A magazine lift's column is a box of a foot, a back, a head and two side walls, and the left wall is to be designed, for 80 columns a year. From the column's front bottom edge and its middle, foot and back end 72 mm to the left; the foot has M5 threads in its side at 12 and 60 back, 7.5 up, and the back, which lies from 70 to 82 back, has them at 76 back and 40, 205 and 370 up, while the head rests at 393 up and is held by an M4 screw 75 left and 12 back. Inside, a slider passes 69 from the middle and can press with up to 1400 N, so no hand may reach it from the side; table and magazines, about 200 N, hang 197 in front of the column.

The wall must brace the column against a weight that hangs in front of it, and keep hands off the slider. A closed plate does both: 8 × 82 × 393 mm, milled from 6061, as deep as the whole column and without any window.

The weight bends the column with 200 N × 238 mm, measured to its mid-depth. Even if this one wall took it all, and the strip behind the front of the rear counterbores counted for nothing, 71 mm would remain: 200 × 238 / (8 × 71² / 6) = 7 MPa.

Its inner face lies on foot and back, which leaves 3 mm to the slider. Five M5 screws come from outside. Their heads are sunk by 5 mm and end flush, with 3 mm of metal under each. The thread for the head's M4 screw is cut into the top edge in a jig, 10 mm deep.

CAD program (OpenSCAD, mm):

```openscad
// Left cheek. x = 0 is its inner face, 72 left of the column's middle;
// y and z start at the column's front bottom edge.

$fn = 96;

eps = 0.01;

M4_PITCH = 0.7;
M5_CLEARANCE = 5.5;
M5_CAP_HEAD = 8.5;
COLUMN_D = 82;
COLUMN_H = 405;
CHEEK_T = 8;
BACK_T = 12;
FOOT_T = 15;
HEAD_T = 12;
COLUMN_WALL_H = COLUMN_H - HEAD_T;
CHEEK_FOOT_SCREWS = [for (y = [12, 60]) [y, FOOT_T / 2]];       // [y, z]
CHEEK_BACK_SCREWS = [for (i = [0:2]) [COLUMN_D - BACK_T / 2, 40 + 165 * i]];
HEAD_CHEEK_SCREW = [3, 12];                                    // [x, y]
CHEEK_SUNK = 5;

// Blind tapped hole, down from the origin.
module tap_blind(m, pitch, depth) {
    translate([0, 0, -depth])
        cylinder(d = m, h = depth + eps);
    translate([0, 0, -depth - 3 * pitch])
        cylinder(d = m - pitch, h = depth + 3 * pitch + eps);
}

// Through hole with a sunk cap head, down from the origin.
module counterbore(clearance, cap_head, through, sunk) {
    translate([0, 0, -through - eps])
        cylinder(d = clearance, h = through + 2 * eps);
    translate([0, 0, -sunk])
        cylinder(d = cap_head + 1, h = sunk + eps);
}

module right_cheek() {
    difference() {
        cube([CHEEK_T, COLUMN_D, COLUMN_WALL_H]);

        for (p = concat(CHEEK_FOOT_SCREWS, CHEEK_BACK_SCREWS))
            translate([CHEEK_T, p[0], p[1]])
                rotate([0, 90, 0])
                    counterbore(M5_CLEARANCE, M5_CAP_HEAD, CHEEK_T, CHEEK_SUNK);

        translate([HEAD_CHEEK_SCREW[0], HEAD_CHEEK_SCREW[1], COLUMN_WALL_H])
            tap_blind(4, M4_PITCH, 10);
    }
}

mirror([1, 0, 0])
    right_cheek();
```
